30 times a year we need the part that holds a lead screw's bearings in their block, in a dry actuator, against a pull of up to 6.8 kN. The bearing's outer ring, 28 mm across, lies flush in the block's face, and four M3 screws on a 36 mm circle pass through the block into the face of the gear motor behind it. On the other side a tube of 44 mm bore, screwed into the mouth of the block's 50 mm housing bore, can press on the part's rim. At the end of its stroke the screw's nut arrives from that side: its 22 mm nose, 5 mm long, must find room, and the 28 mm shoulder behind it needs a firm stop.

Four M3 screws shouldn't carry 6.8 kN. So the part is a disc wide enough for the tube to clamp its rim: 49.5 mm across, free in the 50 mm bore. The pull then goes from bearing to disc to tube, and the screws are left to hold the motor to the block, against its torque.

The bore is 23 mm. It clears the nut's 22 mm nose and still covers the outer 2.5 mm of the bearing's ring. The disc's face around it is the nut's stop.

Thickness is set by bending, as the ring pushes near the bore and the tube holds outside 44 mm. At 6 mm I estimate nearly 200 MPa at the bore's edge under the full pull, and up to 250 MPa in line with the screw holes. There the surface of plain 316 may yield a little, so the disc is to be proof-loaded. Stress goes with the inverse square of thickness, so 4 mm would more than double it. The 6 mm also take in the 5 mm nose.

It is a flat piece, so it is laser-cut from plate, and the four 3.4 mm holes are drilled.

CAD program (CadQuery, mm):

```python
"""Bearing retainer. The tube clamps its rim, so the lead screw's pull doesn't pass through the M3 screws."""

import cadquery as cq

CLEAR = {3: 3.4, 4: 4.5, 5: 5.5, 6: 6.6, 8: 9, 10: 11}  # ISO 273 clearance holes
GRAB_MOTOR = (45, 88, 25, 36, 56)
RETAINER = (49.5, 23, 6)

ring = (
    cq.Workplane("XY")
    .circle(RETAINER[0] / 2)
    .circle(RETAINER[1] / 2)
    .extrude(RETAINER[2])
    .faces(">Z")
    .workplane(origin=(0, 0, RETAINER[2]))
    .polarArray(GRAB_MOTOR[3] / 2, 45, 360, 4)
    .hole(CLEAR[3])
)

result = ring
```
